- Job: the turning base on which a robot arm's shoulder stands.
- Datum: the turret's axis; x points left, y to the rear.
- Below: a hub flange 116 mm across with a 48 mm spigot 10 mm high, whose splined bore is open at the top. Eight M8 threads on a 100 mm circle, the first on x, lie in the slewing ring beneath.
- The ring is 180 mm across and needs shelter from rain.
- Above, left: a housing foot at x 108–162, y ±68, with M10 threads at x 121 and 149, y ±50, and 8 mm dowels at (135, ±50).
- Above, middle: a bearing cheek's foot at x 10–58, y ±70, held by M8 screws from above at x 19 and 49, y ±58, with 8 mm dowels at (34, ±58).
- Two M3 cable posts at (−80, 0) and (−30, 75).
- Peak moments: 520 N·m from the shoulder, 200 N·m about the axis.
- 60 a year, used outdoors.

Both shoulder bearings stand on this plate, so it must hold them in line. One milled 6061 plate does that: all dowel holes are cut in one piece of metal.

It is 15 mm thick, which gives the cheek's M8 screws almost two diameters of thread. The 520 N·m moment pulls 520/(4 × 0.05) = 2.6 kN on the most loaded of the eight ring screws, which is light for M8. Their heads are countersunk, so the top stays flat.

The outline is a disc of 92 mm radius, 2 mm beyond the ring, and so roofs it. From there it runs straight to two rounded corners under the housing, at x = 162. The hub's seat is bored 11 mm deep from below; the 4 mm left above it keeps water out of the splines. The housing's M10 screws come up through clearance holes outside the ring.

The model, in CadQuery:

```python
"""Turret plate. Z runs up the turret's axis from the top of the robot's deck, 45 below the plate."""

import math
import cadquery as cq


def polar(r, angle, about=(0, 0)):
    return about[0] + r * math.cos(math.radians(angle)), about[1] + r * math.sin(math.radians(angle))


def circle_of(count, d, first=0, about=(0, 0)):
    return [polar(d / 2, first + 360 * k / count, about) for k in range(count)]


def corners(a, b, about=(0, 0)):
    return [(about[0] + i * a, about[1] + j * b) for i, j in ((1, 1), (-1, 1), (-1, -1), (1, -1))]


CLEAR = {3: 3.4, 4: 4.5, 5: 5.5, 6: 6.6, 8: 9, 10: 11}  # ISO 273, medium
SUNK_HEAD = 2.24  # ISO 10642: head over thread
SLIP = 0.06  # added to the bore that takes the hub's spigot
POST_THREAD = 3
POST_HOLE = 7
ARM_DOWEL_D = 8
LEAD_IN = 0.5
PLATE_FROM = 45
PLATE_TO = 60
PLATE_SCREWS = circle_of(8, 100)
CHEEK_SCREWS, CHEEK_DOWELS, DRUM_DOWELS = corners(15, 58, (34, 0)), [(34, 58), (34, -58)], [(135, 50), (135, -50)]
DRUM_TO = 162
DRUM_FEET = corners(14, 50, (135, 0))
TURRET_TIES = [(-80, 0), (-30, 75)]


def make_turret_plate():
    # The outline: a round end and two rounded corners, joined by their tangents
    end_r, corner_r = 92, 14
    u, v = DRUM_TO - corner_r, 62
    normal = math.degrees(math.atan2(v, u) + math.acos((end_r - corner_r) / math.hypot(u, v)))
    plate = (
        cq.Workplane("XY", origin=(0, 0, PLATE_FROM))
        .moveTo(DRUM_TO, v)
        .threePointArc(polar(corner_r, normal / 2, (u, v)), polar(corner_r, normal, (u, v)))
        .lineTo(*polar(end_r, normal))
        .threePointArc((-end_r, 0), polar(end_r, -normal))
        .lineTo(*polar(corner_r, -normal, (u, -v)))
        .threePointArc(polar(corner_r, -normal / 2, (u, -v)), (DRUM_TO, -v))
        .close()
        .extrude(PLATE_TO - PLATE_FROM)
    )

    # A fitting bore with its lead-in
    bore_r = (48 + SLIP) / 2
    seat = (
        cq.Workplane("XZ")
        .polyline([
            (0, PLATE_FROM),
            (bore_r + LEAD_IN, PLATE_FROM),
            (bore_r, PLATE_FROM + LEAD_IN),
            (bore_r, PLATE_TO - 4),
            (0, PLATE_TO - 4),
        ])
        .close()
        .revolve(360, (0, 0), (0, 1))
    )

    return (
        plate.cut(seat)
        .faces(">Z").workplane(origin=(0, 0, PLATE_TO))
        .pushPoints(PLATE_SCREWS).cskHole(CLEAR[8], SUNK_HEAD * 8, 90)
        .pushPoints(CHEEK_SCREWS).hole(8)
        .pushPoints(CHEEK_DOWELS + DRUM_DOWELS).hole(ARM_DOWEL_D)
        .pushPoints(DRUM_FEET).hole(CLEAR[10])
        .pushPoints(TURRET_TIES).hole(POST_THREAD, POST_HOLE)
    )


result = make_turret_plate()
```
